- A shelf for a keyboard (440 x 140) and a mouse at the front of a standing operator's desk.
- Datum: front edge of the desk's sill, a flat steel sheet at elbow height. The shelf may be welded onto it. A sloping panel begins 41 behind that edge.
- Below the sill the desk's front bulges forward: 45 down, it stands about 12 ahead of the datum.
- The operator leans on the front edge with up to 200 N. No sharp edge may face the operator's hands or body.
- The space in front of the desk is free for 200.
- 30 a year.

The shelf hangs 165 out from the sill, and a flat sheet would feel limp there. Lips of 45 folded down at the front and both sides stiffen it and turn the raw edges away from the hands. One piece of 2 mm DC01, laser cut, folded and welded shut at its front corners, is enough.

It is 740 wide, for the keyboard with the mouse beside it, and 198 deep. The rear 33 lie on the sill for welding and end 8 short of the panel.

The side lips can't run right back, because the desk bulges. They stop 17 ahead of the sill's edge, about 5 clear of it. That leaves a short flat strip as the weakest section: 200 N x 165 mm = 33 N m on 728 x 2 gives 68 MPa, which the sheet bears. 
Folds that stop 6 short of the front corners would miss the brief: each corner would be an open notch of 6 x 6, where the raw ends of the lips, 45 tall, face the operator. So the lips run on until their inner edges meet, and the seams are welded inside and out and ground to a radius of 4 outside, the same as the folds. The weld inside is needed because the grinding leaves only 1.2 of the sheet's 2 at the seam.

The part in build123d (millimetres):

```python
"""Console ledge. x from its middle, y to the rear, z up from its top face; the sill's front edge lies at y = 35, the sill's top at z = -2."""

from build123d import *

SHEET = 2
LEDGE_HALF, LEDGE_FRONT, LEDGE_H = 370, -130, 45
PANEL_Y, LIP_END = 76, 18
FOLD_R = 2 * SHEET  # outside, at the folds and at the welded front corners


def rounded_block(inset, r):
    """The lipped part as a solid, inset from its outer faces; rounded along the folds and at the front corners."""
    width, depth, height = 2 * (LEDGE_HALF - inset), LIP_END - LEDGE_FRONT - inset, LEDGE_H - inset
    with BuildPart() as part:
        with Locations((0, LIP_END - depth / 2, height / 2 - LEDGE_H)):
            Box(width, depth, height)
        fillet([e for e in part.edges() if e.center().Y < LIP_END - 1 and e.center().Z > 1 - LEDGE_H], r)
    return part.part


relief = 3 * SHEET
with BuildPart() as part:
    # The lips meet at the front corners, welded inside and out and ground round
    add(rounded_block(0, FOLD_R))
    add(rounded_block(SHEET, FOLD_R - SHEET), mode=Mode.SUBTRACT)
    with Locations((0, (LIP_END + PANEL_Y - 8) / 2, -SHEET / 2)):  # flat strip behind the side lips
        Box(2 * (LEDGE_HALF - relief), PANEL_Y - 8 - LIP_END, SHEET)

result = part.part
```
